- The piece by which an air gripper hangs in its arm. The clamp is tightened and loosened whenever grippers are exchanged.
- Arm side: split clamp, 1 inch bore, 40 mm deep.
- Gripper side: a flat underside, 38.1 mm square, with a Ø12.7 pocket 3 mm deep at its centre.
- From that centre, at x, y = ±14.3: two #10-32 threads on one diagonal, 10.2 mm deep, and two Ø4.77 dowels on the other, standing 3.2 mm out.
- The screws are 12.7 mm long, with heads Ø7.8 × 4.8, and go in from the arm side.
- The gripper must sit within 0.1° of its set angle about the axis.
- Load: 0.4 kg of work and about 0.5 kg of gripper, at 5 m/s².
- Dry hall. 300 a year.

The load is only 0.9 × (9.8 + 5) = 13 N, so the clamp decides the material. Steel resists its marks better than aluminium would, and free-cutting steel turns easily. Nickel plating keeps rust off.

The shank measures 25.38 mm over its plating, 0.02 under the clamp's bore, with a 0.8 mm chamfer to lead it in. Its 52 mm of length covers the 40 mm clamp and the 4.8 mm screw heads under the flange.

The flange is milled to the gripper's 38.1 mm square. At 4.4 mm thick it swallows the dowels and leaves 8.3 mm of screw for the threads. The dowels centre the gripper, with 0.03 mm of play. The Ø12.55 pilot, 2.5 mm high, has 0.15 mm in the pocket and touches neither its wall nor its floor. The dowel holes are Ø4.8. Over the 40.4 mm between them, 0.03 mm of play is 0.04°. That holds the gripper to the shank, but a round shank finds no angle in the clamp. At each exchange, set it there with a dial gauge along a flat side of the gripper, and check it once the clamp is tight: 0.03 mm over 35 mm is 0.05°.

The part in CadQuery (millimetres):

```python
"""Shank, standing on its arm end at z = 0; the gripper's underside meets the flange at z = 56.4."""

import cadquery as cq

IN = 25.4
EDGE = 0.3  # broken edges
LEAD = 0.5  # lead-in of the pilot
NO10_CLEAR = 5.1  # #10-32 UNF
MOUTH = 0.2  # countersink of the screw holes
DOWEL_SLIP = 4.8
SHANK_D, SHANK_L = IN, 52
SHANK_CHAMFER = 0.8
SHANK_FIT, SHANK_ROOT = 0.02, 0.8
FLANGE_D, FLANGE_T = 2 * IN, 4.4
BOLT_XY = 14.3
BOLTS = [(BOLT_XY, -BOLT_XY), (-BOLT_XY, BOLT_XY)]
FLANGE_DOWELS = [(x, -y) for x, y in BOLTS]  # on the other diagonal
PILOT_D = IN / 2
PILOT_H = 2.5
PILOT_PLAY = 0.15
BODY_W = 1.5 * IN
BASE = SHANK_L + FLANGE_T

shank, pilot = (SHANK_D - SHANK_FIT) / 2, (PILOT_D - PILOT_PLAY) / 2

flange_plane = cq.Workplane("XY", origin=(0, 0, SHANK_L))
flange = (
    flange_plane.circle(FLANGE_D / 2)
    .extrude(FLANGE_T)
    .intersect(flange_plane.rect(BODY_W, BODY_W).extrude(FLANGE_T))
    .faces("<Z")
    .edges()
    .chamfer(EDGE)
)

spindle = (
    cq.Workplane("XZ")
    .polyline([
        (0, 0), (shank - SHANK_CHAMFER, 0), (shank, SHANK_CHAMFER), (shank, BASE), (pilot, BASE),
        (pilot, BASE + PILOT_H - LEAD), (pilot - LEAD, BASE + PILOT_H), (0, BASE + PILOT_H),
    ])
    .close()
    .revolve(360, (0, 0, 0), (0, 1, 0))
)

result = (
    flange.union(spindle)
    .edges(cq.selectors.NearestToPointSelector((0, 0, SHANK_L)))
    .fillet(SHANK_ROOT)
    .copyWorkplane(cq.Workplane("XY", origin=(0, 0, BASE)))
    .pushPoints(BOLTS)
    .cskHole(NO10_CLEAR, NO10_CLEAR + 2 * MOUTH, 90)
    .pushPoints(FLANGE_DOWELS)
    .cskHole(DOWEL_SLIP, DOWEL_SLIP + 2 * EDGE, 90)
)
```
